Upper shell of a drone's rotor arm, 40,000 a year. Take x outward along the arm from the motor's axis, y anticlockwise from it seen from above, z from the floor; mm.

- Lower shell: meets this one at z 140.5. Half width 25 inboard of x −148, tapering to 12 at x −8, then a 35 round pod. Screws of 2.2 rise at (−28, 0) and (−140, ±13), through 4.8 recesses 1 deep.
- Centre frame: lies on the root at z 151.5. Two pegs, 6.4 across and 4 long, point down at (−173, 14.1) and (−188, −14.1), each passing an M3 screw. Three leads rise between them.
- Body: stops the lower shell's root, and this one ends level with it, on a face parallel to the pegs' line, crossing the axis at x −186.3.
- Motor: a 23 bell spins up through the pod.
- Air grille: 30.8 x 21.8 with round ends, 1.5 thick, at x −108, underside z 147.

The motor lifts 8 N. The propeller's wash drives cooling air in through the grille.

Lift of 8 N at 180.5 mm puts 1.44 N·m into the root, so stiffness matters most. I mould the shell in 30% glass-filled nylon with 1.5 mm walls, and stiffen the roof with three 1.2 mm cross ribs.

The root carries two sockets, 6.6 mm across, that take the pegs with 0.2 mm of play. Their floors lie 4 mm below the frame, but the roof curves down there, so their walls are only 1.6 to 3.6 mm high. Below each sits an M3 heat-set insert in a boss 8.6 mm across at its tip. The pegs carry the side load, and the screws hold the root up against the frame. A 12 mm wide opening between them passes the leads.

At the pod, a raised collar is bored to 24.8 mm, which leaves 0.9 mm round the spinning bell. The grille drops onto a ledge in a 31 x 22 mm pocket and sits below the arm's skin.

The three screw bosses reach 1 mm past the seam into the lower shell's recesses. They line up the two shells before the screws bite.

The model, in CadQuery:

```python
"""CCW arm top."""

import math
import cadquery as cq

WALL = 1.5
DRAFT = 1
FINE_DRAFT = 0.6
INSERT_SEAT = 3.9
INSERT_HOLE = 5.5
PILOT = 1.7
TAPPING_BOSS = 4.6
SIDES = (1, -1)


def tan(degrees):
    return math.tan(math.radians(degrees))


def polar(radius, degrees):
    return radius * math.cos(math.radians(degrees)), radius * math.sin(math.radians(degrees))


DIAGONAL, DIAGONAL_ANGLE, SWEEP = 500, 40, 28
MOTOR_X, MOTOR_Y = polar(DIAGONAL / 2, DIAGONAL_ANGLE)
TAB_T = 1.2
ARM_TOP, ARM_FLAT = 151.5, 0.22
ARM_SPLIT = 140.5  # arm and pod are two shells that meet along the arm's crease
ARM_ROWS = [(-204, 25, ARM_TOP), (-148, 25, ARM_TOP), (-8, 12, 147.5)]
ARM_ROOT_X = 27
ARM_BOLT = -180.5
PEG_PITCH, PEG_D, PEG_L, PEG_PLAY, PEG_BOSS = 32, 6.4, 4, 0.2, 8.6  # two hollow pegs of the centre frame, each with a screw, key each arm's root
ARM_SCREWS, ARM_SPIGOT, ARM_RIBS = [(-28, 0), (-140, 13), (-140, -13)], 1, (-59, -81, -132)
ARM_CABLE_SIZE = (10, 12)  # between the pegs
POD_D, POD_TOP, POD_EDGE, POD_BLEND, COLLAR_D, COLLAR_TOP, COLLAR_BORE = 35, 149, 4.5, 6, 28, 150.5, 24.8
VENT_X = -108
VENT_L = 31
VENT_W = 22
VENT_LEDGE = 147
BOLT_X, BOLT_Y = MOTOR_X + polar(ARM_BOLT, SWEEP)[0], MOTOR_Y + polar(ARM_BOLT, SWEEP)[1]
ARM_PEGS = [(BOLT_X, BOLT_Y + s * PEG_PITCH / 2) for s in SIDES]
PEG_SEAT = ARM_TOP - PEG_L


def post(at, root, tip, d, draft):
    """A boss, pin or hole: d across at its tip, wider by its draft toward its root."""
    height = abs(tip - root)
    cone = cq.Solid.makeCone(d / 2 + height * tan(draft), d / 2, height, cq.Vector(*at, root), cq.Vector(0, 0, tip - root))
    return cq.Workplane(obj=cone)


def arm_section(x, half, top, inset):
    """The arm's outline above its crease."""
    w, h, flat = half - inset, top - ARM_SPLIT - inset, ARM_FLAT * half
    lean, fullness = 0.1, 0.64
    return (
        cq.Workplane("YZ", origin=(x, 0, ARM_SPLIT))
        .moveTo(w, 0)
        .bezier([(w - lean * h, 0.6 * h), (fullness * w, h), (flat, h)], includeCurrent=True)
        .lineTo(-flat, h)
        .bezier([(-fullness * w, h), (-w + lean * h, 0.6 * h), (-w, 0)], includeCurrent=True)
        .close()
        .val()
    )


def arm_body(inset):
    """Upper half of the tapered arm and its pod."""
    height = POD_TOP - ARM_SPLIT - inset
    pod = (
        post((0, 0), ARM_SPLIT, ARM_SPLIT + height, POD_D - 2 * inset - 2 * height * tan(DRAFT), DRAFT)
        .edges(">Z")
        .fillet(POD_EDGE - inset)
    )
    sections = [arm_section(*row, inset) for row in ARM_ROWS]
    body = pod.union(cq.Workplane(obj=cq.Solid.makeLoft(sections, True)))
    if not inset:

        def in_neck(edge):
            box = edge.BoundingBox()
            return -POD_D / 2 < box.xmin and box.xmax < ARM_ROWS[-1][0] and abs(edge.Center().z - ARM_SPLIT) > 0.1

        body = body.edges().filter(in_neck).fillet(POD_BLEND)
    return body


def in_arm(solid):
    """A solid of the aircraft's frame, as the rear left arm sees it."""
    return solid.translate((-MOTOR_X, -MOTOR_Y, 0)).rotate((0, 0, 0), (0, 0, 1), -SWEEP)


def arm_root_cut():
    x0 = -60
    return in_arm(cq.Workplane(origin=(x0, 80, 100)).box(ARM_ROOT_X - x0, 300, 70, centered=(False, True, False)))


def arm_cable_way():
    x0, x1, z0 = ARM_ROOT_X - 5, BOLT_X + ARM_CABLE_SIZE[0] / 2, ARM_SPLIT + 3
    return in_arm(
        cq.Workplane(origin=(x0, BOLT_Y, z0)).box(x1 - x0, ARM_CABLE_SIZE[1], 160 - z0, centered=(False, True, False))
    )


def vent_prism(grow, z0, z1):
    return cq.Workplane(origin=(VENT_X, 0, z0)).slot2D(VENT_L + 2 * grow, VENT_W + 2 * grow).extrude(z1 - z0)


def arm_rib(x):
    """A rib under the arm's skin, wider by its draft toward its root."""
    height = 3.5
    (x0, _, top0), (x1, _, top1) = ARM_ROWS[1:]
    skin = top0 + (top1 - top0) * (x - x0) / (x1 - x0)
    m = height * tan(FINE_DRAFT)
    return (
        cq.Workplane(origin=(x, 0, skin - height))
        .rect(TAB_T, 60)
        .workplane(offset=height)
        .rect(TAB_T + 2 * m, 60 + 2 * m)
        .loft(ruled=True)
    )


def make_arm_top():
    core = arm_body(WALL / 2)
    arm = arm_body(0).cut(arm_body(WALL))
    arm = arm.union(post((0, 0), POD_TOP - 1, COLLAR_TOP, COLLAR_D - 1.5, 25))
    arm = arm.union(vent_prism(1.2, VENT_LEDGE - 1.2, 160).intersect(core))
    for x in ARM_RIBS:
        arm = arm.union(arm_rib(x).intersect(core))
    for at in ARM_SCREWS:
        arm = arm.union(post(at, ARM_TOP, ARM_SPLIT, TAPPING_BOSS, DRAFT).intersect(core))
    arm = arm.union(
        cq.Workplane(origin=(0, 0, ARM_SPLIT)).pushPoints(ARM_SCREWS).circle(TAPPING_BOSS / 2).extrude(-ARM_SPIGOT)
    )
    for at in ARM_PEGS:
        arm = arm.union(in_arm(post(at, ARM_TOP, PEG_SEAT - INSERT_HOLE - 1.2, PEG_BOSS, DRAFT)).intersect(core))
    for at in ARM_SCREWS:
        arm = arm.cut(post(at, ARM_SPLIT - ARM_SPIGOT, ARM_SPLIT + 5, PILOT, FINE_DRAFT))
    arm = arm.cut(
        cq.Workplane(origin=(0, 0, ARM_SPLIT + 4)).circle(COLLAR_BORE / 2).extrude(COLLAR_TOP + 1 - ARM_SPLIT - 4)
    )
    for at in ARM_PEGS:
        arm = arm.cut(in_arm(post(at, ARM_TOP + 1, PEG_SEAT, PEG_D + PEG_PLAY, DRAFT)))
        arm = arm.cut(in_arm(post(at, PEG_SEAT, PEG_SEAT - INSERT_HOLE, INSERT_SEAT, FINE_DRAFT)))
    return (
        arm.cut(vent_prism(0, VENT_LEDGE, 160))
        .cut(vent_prism(-1.5, ARM_SPLIT, 160))
        .cut(arm_cable_way())
        .cut(arm_root_cut())
    )


result = make_arm_top()
```
